A servo opens a robot's mouth by pushing and pulling on the jaw's lever; this part connects the two.

- Pins: a shoulder screw at each end, 3.95 mm in diameter, with axes parallel and 71.1 mm apart.
- Each shoulder leaves 2.5 mm between the lever's face and the screw's head. The two levers' faces are level.
- Force: the servo stalls at 1.5 N·m on a 14 mm horn. With the mouth wide open the horn's effective lever is 9.9 mm, so up to about 150 N, either way.
- Each pin swings by less than a quarter turn, many thousand times, unlubricated.
- Play at the pins shows as a trembling chin.
- Required: 6 a year.

Push decides the section, since a slim strip buckles before it tears. At 8 mm wide and 2 mm thick, aluminium buckles at π² × 70,000 × 5.33 / 71.1² = 730 N, nearly five times the 150 N. Beside a 4 mm hole 8 mm² remain, so pull gives only 19 MPa.

The 2 mm thickness also leaves 0.25 mm on each side under the screw heads, so the link swings freely without flapping.

It is a flat strip with round ends, cut by laser from sheet. A laser's edge is too rough and tapered for a bearing, so the two eyes are left out of the cut, then drilled and reamed to 4 mm in a jig. That gives 0.05 mm of play on the pins and holds their distance from one link to the next. Tumbling takes off the burrs. There are no bushes: at these small swings the reamed holes will do, and a worn link is cheap to replace.

The part in CadQuery (millimetres):

```python
"""Jaw link."""

import math
import cadquery as cq

NECK_HORN = 14
JAW_SERVO = (-23, 153)
JAW_LINK_T, JAW_LINK_R, JAW_PIN_D = 2, 4, 4  # on shoulder screws 4 x 2.5
JAW_HINGE = (-5, 82)
JAW_LEVER = 28

JAW_LINK = math.dist((JAW_SERVO[0] - NECK_HORN, JAW_SERVO[1]), (JAW_HINGE[0] - JAW_LEVER, JAW_HINGE[1]))
length = JAW_LINK
thickness = JAW_LINK_T
radius = JAW_LINK_R
hole = JAW_PIN_D

link = (
    cq.Workplane("XY")
    .center(length / 2, 0)
    .slot2D(length + 2 * radius, 2 * radius)
    .pushPoints([(-length / 2, 0), (length / 2, 0)])
    .circle(hole / 2)
    .extrude(thickness)
)

result = link
```
